Cables pass down through the hollow, fast-turning input shaft of a robot's vertical axis. A fixed tube must keep them off it. Depths are in mm below the top of the lid that carries the tube.

- The shaft's bore is 46 from 38 to 183 deep, turning at up to 1,400 rpm.
- A 6709 ball bearing (45 x 55 x 6), 27.5 to 33.5 deep in the shaft's gear wheel, centres the tube.
- A 45 mm lip seal rubs on the tube from 23 to 27 deep and keeps gear oil in.
- The lid has a 46.5 hole and two M4 threads on a 59 circle. It must hold the tube without pulling it off the bearing's centre. Gear oil splashes about under the lid, and must not leak out between lid and tube.
- Above the lid, 72 across is free.
- The cables need a smooth way at least 35 wide, past the shaft's lower end.
- The tube goes in from above. 800 a year.

The seal decides the material: its lip runs on this tube at 1,400 rpm, so the track must be hard and smooth. I turn the piece from C45 tube and induction-harden and grind the 45 mm track, which reaches from the lid to 35.5 deep.

Below the track the outside drops to 42. That leaves 2 mm all round in the 46 mm shaft, and the step's chamfer leads the tube into its bearing from above. The bore is 38, so the wall in the shaft is 2 mm. The tube ends 195 deep, 12 past the shaft. For the cables' sake the upper mouth has a 1 mm chamfer, and the lower end is a full round of 1 mm radius. With 1 mm chamfers inside and outside, the two would meet on the 2 mm wall in a sharp edge that can cut the cables.

A 70 x 4 flange rests on the lid. Its two holes are 5.5 for M4 screws, so the tube can settle 0.75 any way to follow the bearing before the screws are tightened. They only stop it from turning and lifting. Liquid gasket under the flange, still wet while the tube settles, keeps the oil in.

The model, in CadQuery:

```python
"""Guide tube, the flange up. z is measured upward from the underside of the robot's base; the lid's top, where depth is 0, lies at z = 275."""

import cadquery as cq

H7 = 0.01
STOUT = 5

GUIDE_BEARING_Z = 241.5
LID_Z = 270
LID_TOP = LID_Z + STOUT
GUIDE_TRACK, GUIDE_FLOAT = 45 - H7, 1.5  # the lid and the two screws leave the tube this much room to follow its bearing

START = 80
SHOULDER = GUIDE_BEARING_Z - 2
TOP = LID_TOP + 4
EDGE = 1
BORE_R, TUBE_R, TRACK_R, FLANGE_R = 38 / 2, 42 / 2, GUIDE_TRACK / 2, 70 / 2

# The lower end is a full round, every other free corner is chamfered
tube = (
    cq.Workplane("XZ")
    .moveTo(TUBE_R, START + EDGE)
    .lineTo(TUBE_R, SHOULDER)
    .lineTo(TRACK_R - EDGE, SHOULDER)
    .lineTo(TRACK_R, SHOULDER + EDGE)
    .lineTo(TRACK_R, LID_TOP)
    .lineTo(FLANGE_R - EDGE, LID_TOP)
    .lineTo(FLANGE_R, LID_TOP + EDGE)
    .lineTo(FLANGE_R, TOP - EDGE)
    .lineTo(FLANGE_R - EDGE, TOP)
    .lineTo(BORE_R + EDGE, TOP)
    .lineTo(BORE_R, TOP - EDGE)
    .lineTo(BORE_R, START + EDGE)
    .threePointArc((BORE_R + EDGE, START), (TUBE_R, START + EDGE))
    .close()
    .revolve(360, (0, 0, 0), (0, 1, 0))
)

# screw holes
screw_holes = (
    cq.Workplane("XY", origin=(0, 0, LID_TOP))
    .pushPoints([(0, 59 / 2), (0, -59 / 2)])
    .circle((4 + GUIDE_FLOAT) / 2)
    .extrude(TOP - LID_TOP)
)

result = tube.cut(screw_holes)
```
